One line of a card-edge connector: it touches a pad under the card and ends in the host board, without solder. 1,500,000 a year, 0.5 A.

Datum: front face of the connector's body x = 0, forward positive; board top z = 0. The nose that takes the card reaches forward to x 10.4.

- Card: 1.0 thick, middle at z 6.85, edge at x 4.5 when seated. It may lie 0.13 mm high or low. Press on it with at least 0.5 N.
- Room under the card: 1.6 mm down from its middle, to x 8.9.
- A moulded plate holds the contact behind x -2.
- Board: 1.5 mm thick, plated hole 0.75 at x -3.35. A guide hole of 1.0 diameter lies over it, from z 0 to 1.
- The pad is 0.2 mm to one side of the hole's plane. Other contacts follow every 0.8 mm.

The strip also serves a 37 mm long line that must stay under 25 milliohm. Our dies can't leave webs narrower than three quarters of the strip's thickness.

Phosphor bronze is springy and conducts well enough; gold keeps the touching face clean. The 37 mm line decides the strip: about 30 milliohm at 0.2 mm thick, about 20 at 0.3. I take 0.3.

The contact is blanked flat, so the beam bends in the strip's plane and its depth, 0.7 tapering to 0.6, sets the force. It is 9.2 mm from plate to crown. A centred card pushes it down 0.35 mm, for about 1 N; a card lying 0.13 high still gets over 0.5 N. The tip starts 0.65 below the card's middle, so the card's edge meets a ramp.

Just ahead of the plate the beam is jogged 0.2 mm aside to reach its pad. The trace turns down to a 0.9 mm shank, which centres in the guide hole. The tail is 0.85 wide with an eye that closes in the 0.75 hole, and its webs narrow to 0.24, just above the 0.225 that the die needs.

The model, in CadQuery:

```python
"""Contact A1. The beam is jogged a quarter pitch aside, so that the rows interleave as the pads of a module's card do."""

import math
import cadquery as cq
from cadquery.selectors import NearestToPointSelector

T = 0.25
PORT_H = 8.95
PORT_DEPTH = 48.8
LENGTH, HEIGHT, STANDOFF = 63.2, 25, 0.5
PLAY, CLEAR = 0.05, 0.15
MID = HEIGHT / 2
REAR = -LENGTH + T
DECK = MID - T - PORT_H  # from the middle to the belly plane of each port
NOSE_L = PORT_DEPTH - 38.4
CARD_Z = 2.85  # the card lies 2.75 over the module's belly, which the grounding fingers lift off the deck
SLOTS_Z = [STANDOFF + MID + way * (DECK + CARD_Z) for way in (-1, 1)]
BODY_L = -REAR - PORT_DEPTH - PLAY
PITCH = 0.8
WAFER_X = -2
ROW_Y = -PITCH / 4  # SFF-8071: seen from the mouth, each port's upper row lies so far left of the slot's middle, and its lower row as far right
CONTACT_T, BEAM_Z, CROWN_R, JOG_X, JOG_L = 0.3, 1.05, 0.8, -1.2, 0.6
TRACE_W, BEAM_W = 0.7, 0.6  # 0.21 and 0.18 mm2 for 0.5 A: 22 milliohm in the longest contact
BEAM = [(WAFER_X, BEAM_Z - TRACE_W / 2, TRACE_W), (4.1, 0.55, BEAM_W),  # x, inner edge from the slot's middle, depth
        (7.3, 0.12, BEAM_W), (8.5, 0.65, 0.3)]  # a card of 1.0 bends it by 0.35, with 0.9 N
TRACE_X, TRACE_PITCH, STAGGER = -4, 2.7, 0.65  # staggered in plastic, or face to face in air, two traces make a pair of 100 ohm
TAIL = dict(length=2, root=0.6, stem=0.45, width=0.85, eye=1.4, web=0.3)  # for plated holes of 0.75
SHANK_W = 0.9
SHANK_H = 1.6


def needle(plane, x, length, root, stem, width):
    """An eye-of-needle press-fit pin that hangs from z = 0, still without its eye."""
    centre, neck = -0.4 * length, -0.82 * length
    return (
        plane.moveTo(x + root / 2, 0)
        .threePointArc((x + width / 2, centre), (x + stem / 2, neck))
        .lineTo(x + stem / 2, stem / 2 - length)
        .lineTo(x + stem / 4, -length)
        .lineTo(x - stem / 4, -length)
        .lineTo(x - stem / 2, stem / 2 - length)
        .lineTo(x - stem / 2, neck)
        .threePointArc((x - width / 2, centre), (x - root / 2, 0))
        .close()
        .extrude(2 * PITCH)
    )


def strip(thickness, x0, jog_x, jog_l, aside, x1, radius):
    """A strip on edge, jogged aside between two bends; the radius is the inside one."""
    h = thickness / 2
    lean = h * math.tan(math.atan2(aside, jog_l) / 2)
    left = [(x0, h), (jog_x - lean, h), (jog_x + jog_l - lean, aside + h), (x1, aside + h)]
    right = [(x0, -h), (jog_x + lean, -h), (jog_x + jog_l + lean, aside - h), (x1, aside - h)]
    inside = NearestToPointSelector((*left[1], 0)) + NearestToPointSelector((*right[2], 0))
    outside = NearestToPointSelector((*right[1], 0)) + NearestToPointSelector((*left[2], 0))
    return (
        cq.Workplane("XY", origin=(0, 0, -HEIGHT))
        .polyline(left + right[::-1])
        .close()
        .extrude(2 * HEIGHT)
        .edges(inside)
        .fillet(radius)
        .edges(outside)
        .fillet(radius + thickness)
    )


row = 0

# The middle of the card slot that the row serves, and the side of it on which the row lies
slot, way = SLOTS_Z[row // 2], 1 if row % 2 else -1
tail = TRACE_X - row * TRACE_PITCH + STAGGER
z = slot + way * BEAM_Z
turn = 1 + 2 * row
inner = [(u, slot + way * v) for u, v, _ in BEAM]
outer = [(u, slot + way * (v + depth)) for u, v, depth in BEAM]

# Beam
contact = (
    cq.Workplane("XZ", origin=(0, PITCH, 0))
    .polyline(inner + outer[::-1])
    .close()
    .extrude(2 * PITCH)
    .edges(NearestToPointSelector((inner[-2][0], 0, inner[-2][1])))
    .fillet(CROWN_R)
    .edges(NearestToPointSelector((outer[-2][0], 0, outer[-2][1])))
    .fillet(CROWN_R - BEAM_W)
)

# Trace, from the beam down to the shank
contact = (
    contact.moveTo(WAFER_X, z + TRACE_W / 2)
    .lineTo(tail + turn, z + TRACE_W / 2)
    .tangentArcPoint((tail - TRACE_W / 2, z - turn), relative=False)
    .lineTo(tail - TRACE_W / 2, SHANK_H)
    .lineTo(tail + TRACE_W / 2, SHANK_H)
    .lineTo(tail + TRACE_W / 2, z - turn)
    .tangentArcPoint((tail + turn, z - TRACE_W / 2), relative=False)
    .lineTo(WAFER_X, z - TRACE_W / 2)
    .close()
    .extrude(2 * PITCH)
)

# Shank and press-fit tail
contact = (
    contact.moveTo(tail, (CLEAR + SHANK_H) / 2)
    .rect(SHANK_W, SHANK_H - CLEAR)
    .extrude(2 * PITCH)
    .moveTo(tail, CLEAR / 2)
    .rect(TAIL["root"], CLEAR)
    .extrude(2 * PITCH)
)
contact = needle(contact, tail, TAIL["length"], TAIL["root"], TAIL["stem"], TAIL["width"])

# The sheet, jogged aside
contact = contact.intersect(
    strip(CONTACT_T, -BODY_L, JOG_X, JOG_L, way * ROW_Y, NOSE_L, 2 * CONTACT_T)
)

# The eye runs through all that is wider than the hole
result = (
    contact.copyWorkplane(cq.Workplane("XZ"))
    .moveTo(tail, -0.4 * TAIL["length"])
    .ellipse(TAIL["width"] / 2 - TAIL["web"], TAIL["eye"] / 2)
    .cutBlind(PITCH, both=True)
)
```
